- Front and right-hand sides of the case round a robot's drives. A second sheet closes the other two sides.
- Datum: robot axis, and underside of the base plate inside the case. That plate is 613 x 653 x 15 mm, with a gap of 1.5 mm all round, which is packed at the screws and sealed with silicone.
- The plate has M6 threads in its edges, 7.5 mm up: in front at 272 and 288 mm to each side of the axis; on the right at 110 mm to each side.
- Inside, a moving rack rises to 384 mm, and up to 10 mm further when a crash squeezes its end buffers. A lid with turned-down edges is screwed to tabs that are welded inside the case, flush with its rim. It lies on 1.6 mm washers, and squeezes a foam gasket onto the rim.
- Hanging brackets are welded on outside at the front corners; their screws pass through this part into the plate, so it is clamped but bears little.
- Splashed with wash water, IP54.
- 80 a year.

Two flat sheets would leave a corner to weld and grind. One sheet folded round the front right corner saves that seam and stands square by itself while the case is tacked together.

It is 2 mm stainless, laser-cut with its holes and folded once, with a 2 mm inner radius. Plate, packing and sheet add up to 613 + 2 x 3.5 = 620 mm across the front. The side leg is 658 mm long and stops one sheet thickness short of the case's back, where the other sheet overlaps it.

The wall is 393 mm high. With the washers, the lid then clears the rack by about 10 mm, which a crash just uses up. Six 6.6 mm holes near the lower edge take the M6 screws. There are no other openings, so the side toward the operator has nothing to seal but its edges.

The part in OpenSCAD (millimetres):

```openscad
// Head front wall.

$fn = 96;

HEAD_W = 620;
HEAD_D = 660;
HEAD_H = 393;
HEAD_T = 2;
BASE_T = 15;
SIDES = [-1, 1];
CLEAR_6 = 6.6;  // ISO 273 medium
HANGER_SCREW_XS = [HEAD_W / 2 - 38, HEAD_W / 2 - 22];
SIDE_SCREW_YS = [-110, 110];
eps = 0.01;

function arc(centre, r, from, to, steps = $fn / 4) =
    [for (i = [0:steps]) let (a = from + (to - from) * i / steps) centre + r * [cos(a), sin(a)]];

// The section of the folded strip; the inner radius is t.
module fold_section(t) {
    bend = [HEAD_W / 2 - 2 * t, -HEAD_D / 2 + 2 * t];
    polygon(concat(
        [[-HEAD_W / 2, -HEAD_D / 2]],
        arc(bend, 2 * t, -90, 0),
        [[HEAD_W / 2, HEAD_D / 2 - t], [HEAD_W / 2 - t, HEAD_D / 2 - t]],
        arc(bend, t, 0, -90),
        [[-HEAD_W / 2, -HEAD_D / 2 + t]]
    ));
}

module drilled(d, depth) {
    translate([0, 0, -eps])
        cylinder(d = d, h = depth + 2 * eps);
}

// The front wall's holes; it runs along y = -HEAD_D / 2 and on round the right-hand corner.
module wall_holes() {
    for (x = HANGER_SCREW_XS, k = SIDES)
        translate([k * x, -HEAD_D / 2, BASE_T / 2])
            rotate([-90, 0, 0])
                drilled(CLEAR_6, HEAD_T);
    for (y = SIDE_SCREW_YS)
        translate([HEAD_W / 2, y, BASE_T / 2])
            rotate([0, -90, 0])
                drilled(CLEAR_6, HEAD_T);
}

difference() {
    linear_extrude(HEAD_H)
        fold_section(HEAD_T);
    wall_holes();
}
```
